- Pushes a rejected jar, 40 across, sideways off a belt and clear of the lane.
- Datum: the upright spindle's axis; x along the belt's travel, y across it.
- Lane: from y 18 to y 60. The far rail is open from x -18 to x 46. The jar halts with its middle at x 22, within 3.
- Spindle: 8 mm, with a flat 3 from its axis that looks along -x at rest, over its top 10 mm.
- That length begins 6.2 above the belt; the near rail passes 5 above its top.
- The drive turns half a turn anticlockwise from above, at 180 degrees a second with 0.35 N m.
- At rest the lane is free; at the end the jar is at least 5 beyond it. Open jars must not be flung.
- 100 mm are free in front of the spindle. Indoor use; 20 a year.

A straight arm moves a jar faster the further out it touches: 157 mm/s at 50 mm. An involute face advances evenly. With a base circle of 16.5 it moves at 3.14 x 16.5 = 52 mm/s and pushes with 0.35 N m / 16.5 mm = 21 N.

At rest the face is at y 17, 1 short of the lane. Half a turn adds 16.5 x 3.14 = 51.8, so it ends at 68.8, nearly 9 beyond the far side.

The curve is milled from 10 mm aluminium flat, which fits the spindle's flat length and passes between belt and rail. The blade is 8 wide. With 21 N at the tip, some 55 from the line of the bend, it sees 1170 / 107 = 11 MPa, little for this alloy. The hub is reamed to 8, and an M4 set screw from -x bears on the flat.

The part in CadQuery (millimetres):

```python
"""Gate arm. Its face is an involute: in half a turn it pushes a jar across the belt, through the rail's gap and 9 clear of the lane."""

import math
import cadquery as cq

LEAD = 0.5  # lead-in chamfer
GATE_SWING = 180
GATE_BASE_R, GATE_REST, GATE_ARM_W = 16.5, 17, 8  # the arm seen from above: its base circle, and its face's distance from the spindle at rest
GATE_ARM_T = 10

half, left = GATE_ARM_W, -11


def cam(angle, inset=0):
    a = math.radians(angle)
    x, y = GATE_BASE_R, GATE_REST - inset + GATE_BASE_R * a
    return (x * math.cos(a) + y * math.sin(a), y * math.cos(a) - x * math.sin(a))


throat = cam(90, GATE_ARM_W)
root = (throat[0] + throat[1] + half, -half)
throat_r = throat[0] - root[0]
throat_mid = (
    root[0] + throat_r * math.sin(math.radians(45)),
    throat[1] + throat_r * math.sin(math.radians(45)),
)
tip = cam(GATE_SWING, GATE_ARM_W / 2)

profile = cq.Workplane("XY").moveTo(*cam(0))
for angle in range(0, GATE_SWING, 30):
    profile = profile.threePointArc(cam(angle + 15), cam(angle + 30))

part = (
    profile
    .threePointArc((tip[0] - GATE_ARM_W / 2, tip[1]), cam(GATE_SWING, GATE_ARM_W))
    .threePointArc(cam(135, GATE_ARM_W), throat)
    .threePointArc(throat_mid, root)
    .lineTo(left, -half)
    .lineTo(left, half)
    .close()
    .extrude(GATE_ARM_T)
    .edges("|Z")
    .filter(lambda e: abs(e.Center().x - left) < 0.1)
    .fillet(4)
)

part = part.faces("<Z").workplane(origin=(0, 0, 0)).cskHole(8, 8 + 2 * LEAD, 90)
part = part.cut(
    cq.Workplane("YZ", origin=(left, 0, GATE_ARM_T / 2)).circle(4 / 2).extrude(-left)
)

result = part
```
